Two of these hold the plates of a small gauge movement apart, which makes 400,000 a year.

The plates are 1 mm brass with 2.6 mm holes, and their facing sides must stand 13 mm apart, since shafts run between them with 0.2 mm of end play. The joint is permanent and must not work loose when the gauge shakes on a pipe.

Both pillars have a second job. The outer end of a fine bronze hairspring is hooked round one and soldered. The other is the end stop for a toothed sector, whose pivot is 10.3 mm away; under pressure the sector may touch it only above 1.25 MPa, beyond the gauge's rated overload. Keep within 2.1 mm of the pillar's axis where the sector swings. Dry air inside a case.

The distance between the plates should come from the piece itself and not from how hard someone rivets. So the body is 4 mm thick and exactly 13 mm long, and its two shoulders set the gap.

At each end a 2.5 mm tenon passes through the plate and is riveted over to a head 3.6 mm across and 0.6 high. That head uses up about 1.25 mm of tenon. The shoulder is 0.7 mm wide all round, enough to seat on the plate beside the hole.

At 400,000 a year I cold-head it from brass wire: both tenons are extruded in the die and no metal is cut away. Unleaded C260 takes the second upsetting, at the plates, without cracking, and it solders readily to the hairspring. The plain round body suits both the spring's hook and the sector's stop.

CAD program (CadQuery, mm):

```python
"""Pillar."""

import cadquery as cq

PLATE_T = 1
PLATE_GAP = 13
PILLAR_D = 4
TENON_D = 2.5
TENON_HEAD = (3.6, 0.6)


def rod(diameter, length, z=0):
    """A round feature on the Z axis of the piece being built, from z upward."""
    return cq.Workplane("XY", origin=(0, 0, z)).circle(diameter / 2).extrude(length)


pillar = (
    rod(PILLAR_D, PLATE_GAP)
    .union(rod(TENON_D, PLATE_GAP + 2 * PLATE_T, -PLATE_T))
    .union(rod(*TENON_HEAD, PLATE_GAP + PLATE_T))
    .union(rod(*TENON_HEAD, -PLATE_T - TENON_HEAD[1]))
)

result = pillar
```
